One bar turns the contact bridges of all three poles together through 30° until their tips touch, then runs on 8° alone against its springs, and must insulate them from each other at 690 V and 8 kV. Measured from its axis and the middle pole, it runs in four 9.25 mm bearings, two beside each of x ±15 mm, where a steel link 1.5 mm thick drives a 3 mm pin at 9.7 mm radius, 8° off the bridge's length, in a well 8.4 mm wide. At x 0 and ±30 a 5 mm copper bridge floats on a 4 mm insulating rod of glass-fibre reinforced plastic along the axis, pressed from both sides by 3 × 10 mm rollers at 8.5 mm radius and springs 4.8 mm across that reach from 10 to 17.3 mm, leaning 10° from square to the bridge; each spring pushes with 32 N, or 56 N when a fault throws the bridge, the poles are 16.4 mm wide with straps 11 mm either side of the axis and floor and roof at 20 mm, and 100,000 bars are needed a year.

The bar joins three live bridges, so the whole of it is BMC, an insulator that stands heat near the arcs. It is compression moulded with the draw across the spring towers.

- **Pockets.** Those for springs and rollers open alternately to one side and the other. Together they guide the parts both ways, yet all of them draw without slides.
- **Towers.** They narrow to 7.6 mm near the tip. Leaning 20° when open, a corner reaches 18.6 sin 20° + 3.8 cos 20° = 9.9 mm from the axis, short of the straps at 11 mm. At least 1.5 mm of material behind each spring takes its 56 N.
- **Hubs.** At 13.2 mm wide they leave 1.6 mm to each side of the pole. The bridge's slot is 5.5 mm, so a 5 mm bridge tilts freely.
- **Cranks.** Each link runs between two cheeks 3.1 mm thick, which hold its pin on both sides.
- **Journals.** They are 9 mm in diameter.
- **Holes.** The rod's 4.1 mm hole and the pins' 3.05 mm holes lie across the draw, so they are drilled from both ends.

The part in FreeCAD (millimetres):

```python
"""Crossbar, with x along its axis from the middle pole and z along the spring towers, so the bridge's length lies 10 degrees off y."""

import FreeCAD as App
import Part
from FreeCAD import Vector
from math import acos, degrees, radians, tan

PITCH = 30
WIDTH = 3 * PITCH
POLES, PARTITIONS, SIDES = (-PITCH, 0, PITCH), (-PITCH / 2, PITCH / 2), (-1, 1)
DRAFT = 0.5
BRIDGE_T = 5
ROD_D = 4
SHAFT_D = 9
TOWER, ROLLER_D, ROLLER_L, SPRING_HEAD = 10, 3, 10, 17.3  # the spring towers lean 10 degrees on the bridge
SMALL_PIN_D = 3
CONTACT_SPRING_D = 4.8
X_AXIS = Vector(1, 0, 0)


def turned(point, angle):
    return App.Rotation(X_AXIS, angle).multVec(point)


CRANK = turned(Vector(0, -9.7, 0), -8)
CRANK_ON_BAR = turned(CRANK, -TOWER)


def span(half, middle=0):
    return middle - half, middle + half


def outline(corners):
    """A face from its corners."""
    return Part.Face(Part.makePolygon(corners + corners[:1]))


def arm(a, ra, b, rb):
    """Two round ends and the tangents between them."""
    way = (b - a).normalize()
    n, m = (turned(way, s * degrees(acos((ra - rb) / (b - a).Length))) for s in SIDES)
    return Part.Face(Part.Wire([
        Part.LineSegment(a + n * ra, b + n * rb).toShape(),
        Part.Arc(b + n * rb, b + way * rb, b + m * rb).toShape(),
        Part.LineSegment(b + m * rb, a + m * ra).toShape(),
        Part.Arc(a + m * ra, a - way * ra, a + n * ra).toShape(),
    ]))


def plate(profile, x, half):
    """A profile extruded along x, thickest at y = 0 and thinner toward both edges."""
    solid = profile.translated(Vector(x - half - 1, 0, 0)).extrude(Vector(2 * (half + 1), 0, 0))
    corners = [Vector(x + s * w, s * y, -20) for s in SIDES for w, y in ((half - 0.15, -14), (half, 0), (half - 0.15, 14))]
    return solid.common(outline(corners).extrude(Vector(0, 0, 40)))


def pocket(xs, zs, past):
    """A pocket from y = -8 to y = past, narrowing toward the end."""
    (x0, x1), (z0, z1) = sorted(xs), sorted(zs)
    inset = (8 + past) * tan(radians(DRAFT))
    return Part.makeWedge(x0, -8, z0, z0 + inset, x0 + inset, x1, past, z1, z1 - inset, x1 - inset)


def crossbar_pockets():
    """The pockets that open toward -y; the others are these turned half round. Staggered, they guide springs and rollers both ways."""
    slot, roller, coil, end = span(BRIDGE_T / 2 + 0.25), ROLLER_D / 2 + 0.05, CONTACT_SPRING_D / 2 + 0.1, ROLLER_L / 2 + 0.25
    pockets = [(slot, span(10.3), 0), (slot, (9, 12.6), coil), (slot, (-15.1, -12.3), coil), (slot, (14.8, SPRING_HEAD + 0.08), coil),
               (span(end), (4.6, 7.95), roller), (span(4.15), (7, 11.9), roller), *[((s * 3.85, s * end), (-11.9, -7.65), roller) for s in SIDES]]
    return [pocket((x + a, x + b), zs, past) for x in POLES for (a, b), zs, past in pockets]


def crossbar_moulding():
    hub = [(3.8, 13), (3.8, 18.6), (0, 19.5), (-3.8, 18.6), (-3.8, 13), (-7.5, 0)]
    hub_face = outline([Vector(0, s * y, s * z) for s in SIDES for y, z in hub])
    hubs = [plate(hub_face, x, 6.6) for x in POLES]
    cheek_face = arm(Vector(), 7.5, CRANK_ON_BAR, 4)
    cheeks = [plate(cheek_face, x + s * 2.5, 1.55) for x in PARTITIONS for s in SIDES]  # either side of each lower link
    shaft = Part.makeCylinder(SHAFT_D / 2, 2 * PITCH, Vector(-PITCH, 0, 0), X_AXIS)
    body = shaft.multiFuse(hubs + cheeks).removeSplitter()
    pockets = crossbar_pockets()
    pockets += [p.rotated(Vector(), X_AXIS, 180) for p in pockets]
    return body.cut(pockets).removeSplitter()


pin_hole = Part.makeCylinder((SMALL_PIN_D + 0.05) / 2, 2 * WIDTH, CRANK_ON_BAR - X_AXIS * WIDTH, X_AXIS)
rod_hole = Part.makeCylinder((ROD_D + 0.1) / 2, 2 * WIDTH, Vector(-WIDTH, 0, 0), X_AXIS)

result = crossbar_moulding().cut([pin_hole, rod_hole]).removeSplitter()
Part.show(result)
```
